- Carries one 5 mm lamp, pointing up, on the skid tube of a small helicopter, so that its attitude can be seen from the ground.
- Datum: the tube's axis.
- Tube: 7 mm across, aluminium, level. The holder can be slid on from the end.
- Below it a wooden rail, 13 mm wide, has its flat top 5.5 mm under the axis.
- Lamp: flange 5.8 mm across, to sit 12 mm above the axis. Two legs, 3 mm over both, go 4 mm down from it.
- Two thin wires reach the legs along the tube, and at some places go on to the next lamp.
- Load: the lamp's weight, a tug on the wires, and a squeeze between tube and rail where a 3.6 mm cable tie binds them close by, at most about 180 N.
- 6 a year.

Six small pieces with little load are printed flat, in ABS, with the tube's hole upright so that it comes out round. The tie's squeeze is the most of it: 180 N on 7 x 6 mm under the tube is 4.3 MPa, and ABS bears about 40 MPa.

A sleeve 11 mm across and 6 mm long fits the tube with 0.1 mm of play for glue. Its lower half is squared off into a foot 5.5 mm below the axis. The foot stands on the rail, so the lamp points up without a jig while the glue sets.

A post 9 mm wide rises to 12 mm. A slot of 3.4 mm runs through it lengthwise and takes the 3 mm legs, while the lamp's flange rests on both sides. The legs are loose in the slot, so a drop of glue under the flange holds the lamp. Because the slot is open at both ends, wires can come in from one lamp and leave for the next. It is 6.5 mm deep, which gives 2.5 mm below the legs for the joints, and leaves 1.95 mm of wall over the tube.

The part in build123d (millimetres):

```python
"""Lamp holder."""

from build123d import *

PLAY = 0.1
SKID_D = 7
SLEEVE_D = 11
LAMP_HOLDER_L, LAMP_H = 6, 12
Z = Vector(0, 0, 1)
UP = (Align.CENTER, Align.CENTER, Align.MIN)
CUT = Mode.SUBTRACT


def block(xs, ys, zs, mode=Mode.ADD):
    """A box between two limits on each axis; a single number is a width about 0."""
    limits = [v if isinstance(v, tuple) else (-v / 2, v / 2) for v in (xs, ys, zs)]
    with Locations(tuple(sum(v) / 2 for v in limits)):
        Box(*(abs(b - a) for a, b in limits), mode=mode)


def boss(d, at, way, length, mode=Mode.ADD):
    with Locations(Plane(at, z_dir=way)):
        Cylinder(d / 2, length, align=UP, mode=mode)


def saddle(length):
    """A sleeve round the skid, along z, with a flat foot on -y that stands on the rail."""
    with BuildPart() as part:
        with BuildSketch():
            Circle(SLEEVE_D / 2)
            Rectangle(SLEEVE_D, SLEEVE_D / 2, align=(Align.CENTER, Align.MAX))
        extrude(amount=length / 2, both=True)
    return part.part


with BuildPart() as part:
    add(saddle(LAMP_HOLDER_L))
    block(SLEEVE_D - 2, (0, LAMP_H), LAMP_HOLDER_L)
    fillet(part.edges().filter_by(Axis.Z).group_by(Axis.Y)[-1], 1)
    boss(SKID_D + PLAY, (0, 0, -LAMP_HOLDER_L / 2), Z, LAMP_HOLDER_L, CUT)
    block(3.4, (LAMP_H - 6.5, LAMP_H), LAMP_HOLDER_L, CUT)

result = part.part
```
